This upright part holds a tyre-mounting head at the right height and angle, sliding and turning in a steel collar that is 58 mm long and bored to 40.7 mm. Its foot stands on a steel plate, whose top face is the datum: the collar's middle must be able to sit anywhere from 85 to 238 mm above it, where an M8 stud locks the setting from the side. The tyre pulls sideways with 1,000 N, 67 mm below the datum. The whole attachment is lifted by hand for every wheel, so mass counts; the garage is damp, and 4,000 are wanted a year.

At the lowest setting the pull acts 276 mm below the collar's edge. In 40 x 3 mm tube this gives 276 N·m / 3,000 mm³ = 92 MPa, well within S355. A solid bar would weigh 2.7 kg; the tube weighs 0.76 kg.

The stock diameter slides as it is. With a powder coat of 0.08 mm it keeps 0.5 mm of play in the collar, so the outside needs no turning. The length is 278 mm: at the lowest setting the top still stands 11 mm above the collar, which therefore grips over its whole length. The tube is sawn, and its top is faced and its edges broken by 0.5 mm, as that end is fed into the collar. The foot stays square for a weld all round on the plate.

The model, in OpenSCAD:

```openscad
// Stem.

$fn = 96;

STEM_D = 40;
STEM_WALL = 3;
STEM_L = 278;
EDGE = 0.5;

module stem() {
    r_out = STEM_D / 2;
    r_in = r_out - STEM_WALL;

    // wall section, both top edges chamfered
    rotate_extrude()
        polygon([
            [r_in, 0],
            [r_out, 0],
            [r_out, STEM_L - EDGE],
            [r_out - EDGE, STEM_L],
            [r_in + EDGE, STEM_L],
            [r_in, STEM_L - EDGE]
        ]);
}

stem();
```
